Two collars a year join a robot's forearm to its rolling hand; with x forward from the forearm's end face and z toward the thumb from the roll axis, a gear of 21 mm diameter turns on that axis at x = 0 to 12 mm, its 17 mm pinion sits at z = 17 mm, and the hand begins at x = 27 mm on a 15 mm shaft. The pinion's servo, 20 mm wide, has its ears' front at x = -19.5 mm with holes 49.5 x 10 mm apart round z = 6.9 mm, the forearm is screwed on along y at x = -7 mm, z = -17 and 31 mm, and ten 0.7 mm cords must get past the servo on the palm side and into the shaft's 7 mm bore. A fingertip jammed with 61 N at x = 238 mm is the worst load.

One piece has to align shaft, servo and cords, so I sinter it in PA12 and bore the bearing seats afterwards.

The body is 64 mm across and 27 mm long. A 40 mm recess, 12.5 mm deep, houses both gears. Ahead of it two 15 x 24 x 5 mm bearings sit with their middles 9.5 mm apart, all that the length allows. A jam then gives 61 × (238 − 15) / 9.5 = 1.4 kN on the front bearing, or 1,400 / (24 × 5) = 12 MPa on its nylon seat. The seat stands that, but the thin bearing is the weak point, so the drive must stop early.

Two posts reach back to the servo's ears and also take the forearm's screws. An arch 6 mm thick spans the servo and holds a smooth eyelet 19 mm off the axis, which leads the cords round it.

The part in OpenSCAD (millimetres):

```openscad
// Wrist collar. The origin is the elbow: the forearm's end face lies at x = 278, the roll axis at z = -9.

$fn = 144;
EPS = 0.01;

ROCK_PLAY = 0.2;
PILOT = 2.3;  // for 2.9 screws
CLEAR = 3.2;
LEAD_IN = 0.4;
B6802 = [15, 24, 5];
STD_LONG = 40.4;
STD_EAR = 2.5;
STD_PITCH = [49.5, 10];
STD_AXIS = 10.1;
WRIST_X = 306;  // the hand's origin on the roll axis, from the elbow
WRIST_Z = -9;
COLLAR_X = 278;
COLLAR_Z = -2;
COLLAR_D = 64;
COLLAR_R = 3;
SHELL_LUGS = [[271, COLLAR_Z + 24], [271, COLLAR_Z - 24]];
EYELET = [6, 10, 4];  // this ceramic eyelet leads the cords past the wrist's servo; a second one sits in the mouth of the hollow shaft
EYELET_Y = 19;
ARCH_T = 6;
ARCH_IN = 10.8;
ARCH_D = 54.6;
WRIST_MODULE = 1;
WRIST_TEETH = [15, 19];
WRIST_EARS = 256;
WRIST_SEATS = [290.5, 300];
WRIST_SERVO_Z = WRIST_Z + WRIST_MODULE * (WRIST_TEETH[0] + WRIST_TEETH[1]) / 2;
ARCH_X = WRIST_EARS + STD_EAR;
EYELET_X = ARCH_X + ARCH_T - EYELET[2];
ARM = [20.6, 27.4];  // inner and outer faces, from the collar's axis

// A box between two corners.
module block(x0, x1, y0, y1, z0, z1) {
    translate([x0, y0, min(z0, z1)])
        cube([x1 - x0, y1 - y0, abs(z1 - z0)]);
}

// A cylinder along x.
module boss(start, d, length) {
    translate(start) rotate([0, 90, 0]) cylinder(d = d, h = length);
}

// A chamfer at the mouth of a bore that runs along x in direction dir.
module lead_in(start, dir, d) {
    translate(start) rotate([0, dir * 90, 0]) translate([0, 0, -EPS])
        cylinder(h = 2 * LEAD_IN + EPS, r1 = d / 2 + LEAD_IN + EPS, r2 = d / 2 - LEAD_IN);
}

// A disc with a rounded front edge.
module collar_body() {
    length = WRIST_X - 1 - COLLAR_X;
    r = COLLAR_D / 2;
    translate([COLLAR_X, 0, COLLAR_Z]) rotate([0, 90, 0])
        rotate_extrude() hull() {
            square([r, length - COLLAR_R]);
            square([r - COLLAR_R, length]);
            translate([r - COLLAR_R, length - COLLAR_R]) circle(COLLAR_R);
        }
}

// An arch over the servo carries the first eyelet.
module arch() {
    x0 = ARCH_X - EPS;
    x1 = ARCH_X + ARCH_T + EPS;
    difference() {
        boss([ARCH_X, 0, COLLAR_Z], ARCH_D, ARCH_T);
        block(x0, x1, -ARCH_D, 0, -ARCH_D, ARCH_D);
        block(x0, x1, -EPS, ARCH_IN, COLLAR_Z - ARM[0], COLLAR_Z + ARM[0]);
        boss([x0, 0, WRIST_Z], B6802[1] + 1, x1 - x0);  // lets the boring head pass
        boss([x0, EYELET_Y, WRIST_Z], EYELET[1] - 2, x1 - x0);
        boss([EYELET_X, EYELET_Y, WRIST_Z], EYELET[1] + ROCK_PLAY, EYELET[2] + EPS);
    }
}

difference() {
    union() {
        collar_body();
        arch();
        for (side = [-1, 1])
            block(ARCH_X, COLLAR_X + EPS, -10, 10, COLLAR_Z + side * ARM[0], COLLAR_Z + side * ARM[1]);
    }

    boss([COLLAR_X - EPS, 0, COLLAR_Z], 40, WRIST_SEATS[0] - COLLAR_X + EPS);

    // round-ended pockets beside the bore
    for (side = [-1, 1])
        hull()
            for (z = [-8, 8])
                boss([COLLAR_X - EPS, side * 24, COLLAR_Z + z], 5, WRIST_X - 5 - COLLAR_X + EPS);

    // bearing seats on the roll axis
    boss([COLLAR_X, 0, WRIST_Z], 21.5, 30);
    boss([WRIST_SEATS[0] - EPS, 0, WRIST_Z], B6802[1], B6802[2] + EPS);
    boss([WRIST_SEATS[1], 0, WRIST_Z], B6802[1], B6802[2] + EPS);
    lead_in([WRIST_SEATS[0], 0, WRIST_Z], 1, B6802[1]);
    lead_in([WRIST_X - 1, 0, WRIST_Z], -1, B6802[1]);

    // servo screws
    for (i = [-1, 1], j = [-1, 1])
        boss([ARCH_X - EPS,
              j * STD_PITCH[1] / 2,
              WRIST_SERVO_Z + STD_AXIS - STD_LONG / 2 + i * STD_PITCH[0] / 2],
             PILOT, 8.5 + EPS);

    // shell screws
    for (p = SHELL_LUGS)
        translate([p[0], 0, p[1]]) rotate([90, 0, 0])
            cylinder(d = CLEAR, h = 20 + 2 * EPS, center = true);
}
```
